This roof closes a D-shaped vacuum chamber that is opened to room air for every wafer; 20 are needed a year, and the air presses on each with 28 kN. From the chamber's axis and the roof's underside, a shell of 584 mm outside diameter and front side walls 560 mm apart stand below; two ribs, 70 × 25 mm, pass upward from 268 mm sideways, 94 to 119 mm forward; and the door's O-ring seals on the front edge, 262 mm forward and 11.5 mm up. On top sits a collar of 312 mm bore, with an O-ring of 325 mm bore and twelve M8 screws on a 362 mm circle, pressed down with 7.7 kN of those 28 kN; one-inch sensor feedthroughs pass 225 mm to either side, 138 mm forward; three screwed-in eyes lift the bare chamber of about 230 kg, and one M4 screw holds cables.

The weak place is the 106 mm strip between the collar's opening and the door, which spans 560 mm. It carries 6.0 kN of air load and roughly a quarter of the collar's 7.7 kN. At 25 mm thick, less one eye's hole, that gives (6,000 × 560 / 8 + 1,900 × 560 / 4) / 10,000 = 69 MPa, about a third of 304's yield strength. The thickness also gives the door's O-ring a land of more than 11 mm on either side of its line.

The plate is plasma-cut and milled. Its front edge is finished only after welding, which would pull a seal face out of true. The rear edge has a 320 mm radius, 28 mm beyond the shell, so there is a ledge for the outer weld. Notches let the ribs through.

The M8, M10 and M4 threads are blind, so none opens a leak. The only holes right through are the 312 mm opening and two of 26 mm for the feedthroughs.

The eyes' holes are M10, drilled 20 mm deep with 17 mm of full thread. A standard M12 lifting eye has a 20.5 mm shank, so in a hole 19 mm deep its shoulder would stand at least 1.5 mm off the plate, and a slanting sling would bend it; a deeper M12 thread would come too near the vacuum side. An M10 eye's 17 mm shank seats, and at 170 kg an eye, with slings up to 45° from upright, two of the three already bear the 230 kg.

The model, in build123d:

```python
"""Chamber roof."""

from functools import cache
from math import cos, radians, sin, tan
from build123d import *

UP = (0, 0, 1)
DOWN = (0, 0, -1)
RIGHT = (1, 0, 0)
ORIGIN, SIDES, CUT = (0, 0, 0), (-1, 1), Mode.SUBTRACT
BOLT_HOLE = 26
END_T = 25
RIM_R = 320
FACE_Y = -262
FACE_X = 312
RIB_XS, RIB_YS, RIB_R = (268, 338), (-119, -94), 2
LIFTING_CIRCLE = 460  # three holes for M10 eye bolts in the roof, with 17 of full thread
PORT_ANGLES = (45, 135)
TIE_MOUNT_R = 280  # the cables are held on the roof
COLLAR_D = 322
COLLAR_WALL = 5
COLLAR_BOLTS = 362
SENSORS = [(-225, -138), (225, -138)]


def at(x=0, y=0, z=0, way=UP, turn=0):
    """A place whose z points along way and, where way is level, whose y points up; then turned about its z."""
    across = Vector(UP).cross(Vector(way))
    return Location(Plane((x, y, z), x_dir=across if across.length > 1e-9 else RIGHT, z_dir=way)) * Rot(0, 0, turn)


def radial(r, angle, z=0, centre=(0, 0)):
    return (centre[0] + r * cos(radians(angle)), centre[1] + r * sin(radians(angle)), z)


def circle_of(n, d, z=0, start=0, centre=(0, 0)):
    """n points on a circle of diameter d."""
    return [radial(d / 2, start + 360 * k / n, z, centre) for k in range(n)]


def span(size, middle=0):
    return (middle - size / 2, middle + size / 2)


def oblong(xs, ys, r=0):
    return [(xs[0], ys[0], r), (xs[1], ys[0], r), (xs[1], ys[1], r), (xs[0], ys[1], r)]


def outline(corners):
    """A sketch through corners (x, y) or (x, y, radius)."""
    stations = []
    for k, corner in enumerate(corners):
        here, r = Vector(corner[:2]), corner[2] if len(corner) > 2 else 0
        back, on = ((Vector(other[:2]) - here).normalized() for other in (corners[k - 1], corners[(k + 1) % len(corners)]))
        half = radians(back.get_angle(on)) / 2
        stations.append([here + back * (r / tan(half)), here + (back + on).normalized() * (r / sin(half) - r), here + on * (r / tan(half))] if r else [here])
    with BuildSketch() as sketch:
        with BuildLine():
            for before, station in zip(stations[-1:] + stations, stations):
                if (station[0] - before[-1]).length > 1e-6:
                    Line(before[-1], station[0])
                if len(station) == 3:
                    ThreePointArc(*station)
        make_face()
    return sketch.sketch


def prism(corners, depth, place=Location(), mode=Mode.ADD):
    extrude(place * outline(corners), amount=depth, dir=Plane(place).z_dir, mode=mode)


def block(xs, ys, zs, mode=Mode.ADD, r=0):
    prism(oblong(xs, ys, r), abs(zs[1] - zs[0]), Pos(0, 0, min(zs)), mode)


def rod(d, starts, length, way=UP, mode=Mode.ADD):
    with Locations(*[at(*start, way) for start in (starts if isinstance(starts, list) else [starts])]):
        Cylinder(d / 2, length, align=(Align.CENTER, Align.CENTER, Align.MIN), mode=mode)


def drill(d, starts, depth, way=UP):
    rod(d, starts, depth, way, CUT)


def chamber_end():
    """The D-shaped outline of floor and roof, notched for the ribs."""
    rod(2 * RIM_R, ORIGIN, END_T)
    block(span(2 * RIM_R), (-RIM_R, RIB_YS[1]), (0, END_T), CUT)
    block(span(2 * RIB_XS[0] + 2 * RIB_R), RIB_YS, (0, END_T))
    block(span(2 * FACE_X), (FACE_Y, RIB_YS[0]), (0, END_T))
    for side in SIDES:
        block([side * x for x in RIB_XS], RIB_YS, (0, END_T), CUT, RIB_R)


@cache
def make_chamber_roof():
    with BuildPart() as piece:
        chamber_end()
        drill(COLLAR_D - 2 * COLLAR_WALL, ORIGIN, END_T)
        drill(8, circle_of(12, COLLAR_BOLTS, END_T, 15), 18, DOWN)
        drill(10, circle_of(3, LIFTING_CIRCLE, END_T, -90), 20, DOWN)
        drill(BOLT_HOLE, [(*p, 0) for p in SENSORS], END_T)
        drill(4, radial(TIE_MOUNT_R, PORT_ANGLES[0], END_T), 10, DOWN)
    return piece.part


result = make_chamber_roof()
```
